- The panel on top of a toy robot's head that a child pats to make it respond.
- Datum: middle of the opening on the head's seam plane, level with the landing ribs; x rear, z up, mm.
- Opening, straight-sided, corners at (−9.4, ±5.3), (0, ±10.2), (7.0, ±5.3). The head is split at x = 0 and closes on the panel.
- Roof: outside between z 3.1 and 3.7 at the opening's edge; inside between z 1.7 and 2.4 there, falling to between 1.4 and 1.8 at 1.5 outside the opening.
- Landing ribs: four, 1.1 wide, tops at z 0, at y ±7; one pair runs forward from x −4.2, the other back from x 0.
- Switch key: top at (−1.8, 0, −3.3) at rest, pushing up with about 0.35 N. It makes after 0.5 mm and may move 1.3 mm at most.
- Load: a palm, 45 N.
- 200,000 a year; indoors.

A palm's 45 N would crush the switch, so the travel has to end on the ribs. The skirt's foot rests 1.0 mm above them: the switch makes halfway, and 0.3 mm of its travel is left when the skirt lands. The ribs then take 11 N each on average.

The switch itself is the spring. A 2 mm stem under the roof stands on its key. Four tabs reach about 1.5 mm under the head's roof and stop the panel from rising out. They are laid in before the head closes, so they needn't snap.

The top is domed to a 52 mm radius and 1.3 mm thick, and the skirt is 1.1 mm. The outline leaves 0.2 mm all round, so the panel slides freely when it is patted off centre.

It is moulded in ABS, in its own colour. Skirt, stem and tabs all draw along z, and the gate sits on the rear tab, where the roof hides it.

The part in CadQuery (millimetres):

```python
"""Crown button. x and y are the brief's; z is 81.6 more than the brief's, so the landing ribs' tops lie at 81.6."""

from math import cos, radians, sin, tan
import cadquery as cq

WALL = 1.3
RIB = 1.1
DRAFT = 1
HEAD_HALF, HEAD_BOTTOM, HEAD_MID, HEAD_TOP = 26.5, 40.8, 59.5, 85.9
HEAD_FULL = (3.1, 2.5)  # fullness from the front, below and above the widest line: 2 is an ellipse
HEAD_ENDS = {-1: (20.7, 62, 2.8, (2.8, 3.2)), 1: (30, 60, 2.4, (1.7, 1.8))}  # face, back: depth, its height, fullness in plan and from the side
CROWN = [(-9.2, 5.2), (0, 10), (6.8, 5.2)]  # x, half width
CROWN_TOP, CROWN_R = 86, 52
CROWN_BRIM = 81.2
CROWN_FOOT = 82.6
CROWN_TAB = 1.7
BOARD_T = 1
LAMP_BOARD_X = 0
LAMP_BOARD_TOP = 77
PAT_Z = LAMP_BOARD_TOP - 1.9
PAT_REACH = 3.2
PAT_T = 1.65
PAT_X = LAMP_BOARD_X - BOARD_T - PAT_T / 2
SIDES = (-1, 1)


def peg(at, d, length, draft=0.0):
    """A round peg that is d across at its start and narrows by the draft."""
    return cq.Solid.makeCone(d / 2, d / 2 - length * tan(radians(draft)), length, cq.Vector(*at))


def slab(xs, ys, zs):
    """A box between the given limits."""
    low = tuple(min(v) for v in (xs, ys, zs))
    size = (max(v) - min(v) for v in (xs, ys, zs))
    return cq.Workplane("XY", origin=low).box(*size, centered=False)


def both_sides(half, z):
    """A polygon that is symmetric about the plane's x axis."""
    points = [*half, *((u, -v) for u, v in half[::-1])]
    return cq.Workplane("XY", origin=(0, 0, z)).polyline(points).close()


def squircle(angle, full):
    c, s = cos(radians(angle)), sin(radians(angle))
    r = (abs(c) ** full + abs(s) ** full) ** (-1 / full)
    return r * c, r * s


def helmet(side, inset=0.0):
    """The face (-1) or back (1) of the helmet as a solid, lofted through level sections; it runs a little past the seam."""
    depth, widest, full, ends = HEAD_ENDS[side]
    limits, rows = (HEAD_BOTTOM + inset, HEAD_TOP - inset), []
    for angle in range(-77, 78, 7):
        wide, high = squircle(angle, HEAD_FULL[angle > 0])
        z = HEAD_MID + high * abs(limits[angle > 0] - HEAD_MID)
        power = ends[z > widest]
        reach = (depth - inset) * (1 - ((z - widest) / (limits[z > widest] - widest)) ** power) ** (1 / power)
        points = [
            cq.Vector(side * reach * u, (HEAD_HALF - inset) * wide * v, z)
            for u, v in (squircle(a, full) for a in range(-105, 106, 15))
        ]
        curve = cq.Edge.makeSpline(points, parameters=[float(i) for i in range(len(points))])
        rows.append(cq.Wire.assembleEdges([curve, cq.Edge.makeLine(points[-1], points[0])]))
    return cq.Solid.makeLoft(rows)


def dome(less):
    plane = cq.Plane(origin=(-2, 0, CROWN_TOP - CROWN_R), xDir=(0, 0, -1), normal=(1, 0, 0))
    return cq.Workplane(plane).sphere(CROWN_R - less)


(front, _), (_, half), (back, _) = CROWN
tabs = [
    (-1, (front + RIB, front - CROWN_TAB), (-2, 2)),
    (1, (back - RIB, back + CROWN_TAB), (-2, 2)),
    *((-1, (-2.4, 0.3), (s * 8.2, s * (half + CROWN_TAB))) for s in SIDES),
]
shells = {side: helmet(side, WALL + 0.02) for side in SIDES}

crown = both_sides(CROWN, CROWN_FOOT).extrude(5, taper=DRAFT).intersect(dome(0))
for side, xs, ys in tabs:  # four tabs under the shells
    crown = crown.union(slab(xs, ys, (CROWN_BRIM + 0.2, 84)).intersect(cq.Workplane(obj=shells[side])))

hollow = (
    both_sides(CROWN, CROWN_BRIM)
    .offset2D(-RIB, "intersection")
    .extrude(6, taper=DRAFT)
    .intersect(dome(1.3))
)
crown = crown.cut(hollow)
crown = crown.union(
    cq.Workplane(obj=peg((PAT_X, 0, PAT_Z + PAT_REACH), 2, CROWN_TOP - 0.8 - PAT_Z - PAT_REACH, -DRAFT))
)

result = crown
```
